A single-acting lift cylinder needs a screwed head that guides its 45 mm rod, keeps dirt out and stops the piston at full stroke. Heights count from the barrel's upper end. A steel collar of 76 mm outside diameter has an M64 × 2 thread from 17 to 36, then a 66 mm pilot bore up to its end face at 41. The piston, 59 mm across, must stop at 17 and can push there with 42 kN. The rod side holds air, not oil pressure. A bought bush, 45 × 50 × 20, and a press-in wiper, 45 × 55 with a case 7 high, go inside, and the rod may press sideways with an estimated 7 kN. 300 are built a year.

The head has to stop 42 kN and hold a bush in line with the barrel. I turn it from cast iron bar, cutting thread, pilot and bush seat in one set-up so that they share an axis.

Its foot lies at 17, where the piston must stop. 15.5 mm of thread take the blow: 42 kN over half of π × 62 × 15.5 mm is about 28 MPa of shear. A thread centres poorly, so a 65.94 mm pilot does that in the collar's 66 mm bore, with a relief groove between the two. A 74 mm flange, 6 mm thick, seats on the collar's end.

The bush seat opens from below and the wiper seat from above. Between them stays a web bored 46, clear of the rod. On the bush, 7 kN over 45 × 20 mm is 8 MPa. Two 5 mm holes in the flange take a pin spanner.

CAD program (CadQuery, mm):

```python
"""Gland."""

import math
import cadquery as cq

SIDES = (-1, 1)
STROKE = 1460
CAP_D = 76
ROD_D = 45
BARREL = (72, 1593)
COLLAR_H = 41
GLAND_FLANGE = 6
GLAND_THREAD = (64, 2)
PISTON_H = 78
PISTON_Z = BARREL[0]


def tan(angle):
    return math.tan(math.radians(angle))


def span(pair):
    return pair[1] - pair[0]


def disc(d, z):
    return cq.Workplane("XY", origin=(0, 0, z[0])).circle(d / 2).extrude(span(z))


DRILL_POINT = 118


def drill(d, depth, top):
    """A blind hole's tool, down from the top, that ends in the drill's point."""
    tip = d / 2 / tan(DRILL_POINT / 2)
    return (
        cq.Workplane("XZ")
        .polyline([(0, top), (d / 2, top), (d / 2, top - depth), (0, top - depth - tip)])
        .close()
        .revolve(360, (0, 0), (0, 1))
    )


GLAND_FOOT, GLAND_RELIEF, GLAND_PILOT, GLAND_PINS = PISTON_Z + PISTON_H + STROKE - BARREL[1], 4, (66, 5), 32
ROD_BUSH = (50, 20)
WIPER = (55, 7, 10)


def make_gland():
    top, pilot = COLLAR_H + GLAND_FLANGE, COLLAR_H - GLAND_PILOT[1] + 0.5
    gland = (
        disc(GLAND_THREAD[0], (GLAND_FOOT, pilot - GLAND_RELIEF))
        .union(disc(GLAND_THREAD[0] - 3, (GLAND_FOOT, pilot)))
        .union(disc(GLAND_PILOT[0] - 0.06, (pilot, COLLAR_H)))
        .union(disc(CAP_D - 2, (COLLAR_H, top)))
        .cut(disc(ROD_D + 1, (GLAND_FOOT, top)))
        .cut(disc(ROD_BUSH[0], (GLAND_FOOT, GLAND_FOOT + ROD_BUSH[1] + 0.5)))
        .cut(disc(WIPER[0], (top - WIPER[1], top)))
        .faces("<Z or >Z")
        .edges()
        .chamfer(0.5)
    )
    for k in SIDES:  # for a pin spanner
        gland = gland.cut(drill(5, 3, top).translate((0, k * GLAND_PINS, 0)))
    return gland


result = make_gland()
```
